A soldering robot's vertical slide finds its home with a fixed slot sensor. This part rides on the slide and darkens the sensor.

- Datum: x and y from the axis of the head's vertical shaft, z from the slide's top face.
- Fixing: two M3 threads in that face, at x = 21 and 28, y = 2.
- Sensor: its slot is centred on x = 34, 6 wide, and open from y = -2 to its floor at y = 7. The slot runs vertically.
- At home the light beam is 70 above the slide's face. It must be dark from there through the next 32 of upward travel without a break, and clear everywhere below home.
- A cover comes down to 77 above the face at the top of travel.
- Up to 400 mm/s; no load but its own inertia.
- Yearly need: 300.

The beam has to change exactly at home and stay dark above it, so the flag is one unbroken blade whose upper edge does the switching. That edge stands 70 mm above the slide, which leaves 7 mm under the cover at the top.

It is laser cut from 0.76 mm stainless 304 and bent once. The sheet leaves about 2.6 mm on each side in the 6 mm slot, enough for a slightly leaning blade. Stainless needs no coating that would thicken it.

The foot is 7 mm wide, with two 3.4 mm holes for the M3 screws; their play allows a small correction sideways. Above the bend the blade widens to 11.5 mm, away from the slot's floor. This covers the slot from its mouth to 1.5 mm before its floor, and stiffens the tall strip. The bend's inner radius equals the sheet's thickness.

The part in build123d (millimetres):

```python
"""Z flag. Its blade passes through the sensor and darkens it from home to the top. The slide so stops at home when it seeks, with room for the soldering iron's cord
however the head's vertical shaft is turned; the shaft is held at its own home while the sensor is dark.
The origin here lies on the slide's top face at the brief's x = 34, y = 2; -y points up, and z runs along the brief's y"""

from build123d import *

FLAG_T = 0.76
CLEARANCE = {2: 2.4, 3: 3.4, 4: 4.5, 5: 5.5, 6: 6.6, 8: 9}
FLAG_FOOT = 17
FLAG_H = 7
FLAG_DROP = 8
FLAG_HOLES = (6, 13)
Z_CARRIAGE_Z = (189, 203)
Z_SENSOR_AT = (34, 253)
Z_TURN = -20  # the slide's home, counted from its place in Z_CARRIAGE_Z; above it the shaft isn't turned, for the sake of the iron's cord
TURNS = {"+Z": Rot(0, 0, 0), "-Z": Rot(180, 0, 0), "-Y": Rot(90, 0, 0), "+Y": Rot(-90, 0, 0), "+X": Rot(0, 90, 0), "-X": Rot(0, -90, 0)}


def spot(way, level, point):
    """A place on the face that looks along way; point gives the other two coordinates in the order x, y, z."""
    at = list(point)
    at.insert("XYZ".index(way[1]), level)
    return Pos(*at) * TURNS[way]


def spots(way, level, points):
    return [spot(way, level, point) for point in points]


def within(frames, places):
    return [frame * place for frame in frames for place in places]


FLAG_SCREWS = spots("-Y", -FLAG_T, [(-x, 0) for x in FLAG_HOLES])
BELOW = (Align.CENTER, Align.CENTER, Align.MAX)
CUT = Mode.SUBTRACT


def patch(us, vs, radius=0, mode=Mode.ADD):
    """A rectangle of the sketch between two values each way."""
    size = abs(us[1] - us[0]), abs(vs[1] - vs[0])
    with Locations((sum(us) / 2, sum(vs) / 2)):
        if radius:
            RectangleRounded(*size, radius, mode=mode)
        else:
            Rectangle(*size, mode=mode)


def drill(places, d, depth, start=0):
    """Holes down from each place, beginning start below it. Through threads are drawn so, at their major diameter."""
    with Locations(*within(places, [Pos(0, 0, -start)])):
        Cylinder(d / 2, depth, align=BELOW, mode=CUT)


def clear(places, thread, depth):
    drill(places, CLEARANCE[thread], depth)


def round_off(sketch, points, radius):
    """Rounds the sketch's corners that lie nearest these points."""
    fillet([sketch.vertices().sort_by_distance((*p, 0))[0] for p in points], radius)


def inset(points, by):
    """The open line that runs parallel to points, on their left."""
    line = [Vector(*p) for p in points]
    normals = [Vector(a.Y - b.Y, b.X - a.X).normalized() for a, b in zip(line, line[1:])]
    moved = [p + (m + n) * (by / (1 + m.dot(n))) for p, m, n in zip(line, [normals[0], *normals], [*normals, normals[-1]])]
    return [(p.X, p.Y) for p in moved]


def folded(plane, outside, t, bend=None):
    """Section of a sheet whose outside turns left at each point; the inner radius is one thickness unless bend gives it."""
    inside, bend = inset(outside, t), bend or t
    with BuildSketch(plane) as section:
        Polygon(*outside, *reversed(inside), align=None)
        for line, radius in ((inside, bend), (outside, bend + t)):
            round_off(section, line[1:-1], radius)
    return section.sketch


length = Z_SENSOR_AT[1] - Z_TURN - Z_CARRIAGE_Z[1]

with BuildPart() as part:
    extrude(folded(Plane.XY, [(FLAG_T / 2, -length), (FLAG_T / 2, 0), (-FLAG_FOOT, 0)], FLAG_T), FLAG_H / 2, both=True)
    with BuildSketch(Plane.YZ):
        patch((-length, -4), (-FLAG_DROP, 0))
    extrude(amount=FLAG_T / 2, both=True)
    clear(FLAG_SCREWS, 3, FLAG_T)

result = part.part
```
